I need the piece that joins the two hip arms of a walking exoskeleton behind the wearer's waist, 100 a year. Datum: on its rear face, midway between its ends and at the arms' mid-height, x sideways, y up.

The arms are 45 mm high and 10 mm thick, centred on y = 0. They slide in from either side, and their inner ends stand 4 to 74 mm from centre. A 2 mm bronze gib lies under them, pressed up by M8 set screws that must lock each arm at any width. A 5 mm back plate covers the rear face, held by M5 screws at x = ±70 and ±102, y = 28 and −31. A 5 mm end piece at each end keeps the gib in; its two M4 screws sit 15 mm forward of the datum, at y = ±14.

Cushions leave room from y = −45 to 37 and 45 mm forward. The arms bend 132 mm from centre at the narrowest setting. At each step 550 N hangs on one arm, up to 235 mm out, and 52 N m (147 at peak) twists the piece, left and right in turn. Keep it light.

The arms need a straight way that takes up play, and the load reverses in twist at every step. I mill a 250 × 70 × 20 mm channel from 7075 bar. With 5 mm end pieces it stays inside the arms' bends, and at full width each arm still has 125 − 74 = 51 mm of engagement.

The way is 10.6 mm deep, for the arm and its paint, and 47.8 mm high: arm, gib and 0.8 mm of gib travel. It opens to the rear, so the back plate closes it into a box, which resists twist far better than an open channel. Two M8 holes a side, at 84 and 116 mm, press on the arm even at full width. They miss the M5 threads at 70 and 102 mm, and lie in a lower wall 11.7 mm thick.

A pocket 124 × 44 × 7 mm in the front leaves a 2.4 mm floor and saves mass away from the threaded ends. The anodising is thin, because a hard coat would cost fatigue strength.

CAD program (build123d, mm):

```python
"""Waist guide."""

import math
from build123d import *

SIDES = (-1, 1)
PITCH = {2.5: 0.45, 3: 0.5, 4: 0.7, 5: 0.8, 6: 1, 8: 1.25, 12: 1.75}


def grid(xs, ys):
    return [(x, y) for y in ys for x in xs]


ARM_H = 45
ARM_T = 10
GUIDE_L, GUIDE_SPAN, GUIDE_DEPTH, GUIDE_POCKET = 250, (-37, 33), 20, (124, 44, 7)
GIB_T = 2
GIB_SCREWS = grid((-116, -84, 84, 116), [-5.6])
WAY_PLAY = 0.6
GIB_TRAVEL = 0.8
WAY_FLOOR, WAY_DEPTH = -ARM_H / 2 - GIB_T - GIB_TRAVEL, ARM_T + WAY_PLAY
GUIDE_BOLTS = grid((-102, -70, 70, 102), (-31, 28))
END_BOLTS = grid([-15], (-14, 14))
DOWN = (Align.CENTER, Align.CENTER, Align.MAX)


def broken(corners):
    """Corners (r, z) or (r, z, chamfer) of a closed outline, with the chamfers worked in."""
    points = []
    for before, corner, after in zip(corners[-1:] + corners, corners, corners[1:] + corners[:1]):
        if len(corner) == 2:
            points.append(corner)
            continue
        for other in (before, after):
            share = corner[2] / math.dist(corner[:2], other[:2])
            points.append((corner[0] + (other[0] - corner[0]) * share, corner[1] + (other[1] - corner[1]) * share))
    return points


def half_section(corners, rounds=()):
    """rounds: corners (r, z, radius) of the outline that are rounded."""
    with BuildSketch(Plane.XZ) as section:
        with BuildLine():
            Polyline(*broken(corners), close=True)
        make_face()
        for r, z, radius in rounds:
            fillet(section.vertices().sort_by_distance((r, z))[0], radius)
    return section.sketch


def turned(corners):
    with BuildPart() as piece:
        revolve(half_section(corners), Axis.Z)
    return piece.part


def core_depth(thread, depth):
    return depth + 3 * PITCH[thread]


def tapped_hole(thread, depth):
    core, floor = (thread - PITCH[thread]) / 2, -core_depth(thread, depth)
    return turned([(0, 0), (thread / 2, 0), (thread / 2, -depth), (core, -depth), (core, floor), (0, floor - 0.36 * core)])


def facing(point, direction):
    return Location(Plane(point, z_dir=direction))


def guide_pocket():
    with BuildSketch(Plane.XY.offset(-GUIDE_DEPTH)) as pocket:
        RectangleRounded(*GUIDE_POCKET[:2], 11)
    return pocket.sketch


GIB_HOLES = [facing((x, GUIDE_SPAN[0], z), (0, -1, 0)) for x, z in GIB_SCREWS]

lower = (Align.CENTER, Align.MIN, Align.MAX)
with BuildPart() as guide:
    with Locations((0, GUIDE_SPAN[0])):
        Box(GUIDE_L, GUIDE_SPAN[1] - GUIDE_SPAN[0], GUIDE_DEPTH, align=lower)
    with Locations((0, WAY_FLOOR)):
        Box(GUIDE_L, ARM_H / 2 - WAY_FLOOR, WAY_DEPTH, align=lower, mode=Mode.SUBTRACT)
    extrude(guide_pocket(), amount=GUIDE_POCKET[2], mode=Mode.SUBTRACT)
    with Locations(*GUIDE_BOLTS):
        add(tapped_hole(5, 12.5), mode=Mode.SUBTRACT)
    with Locations(*[facing((k * GUIDE_L / 2, y, z), (k, 0, 0)) for k in SIDES for z, y in END_BOLTS]):
        add(tapped_hole(4, 9), mode=Mode.SUBTRACT)
    with Locations(*GIB_HOLES):
        Cylinder(8 / 2, WAY_FLOOR - GUIDE_SPAN[0], align=DOWN, mode=Mode.SUBTRACT)

result = guide.part
```
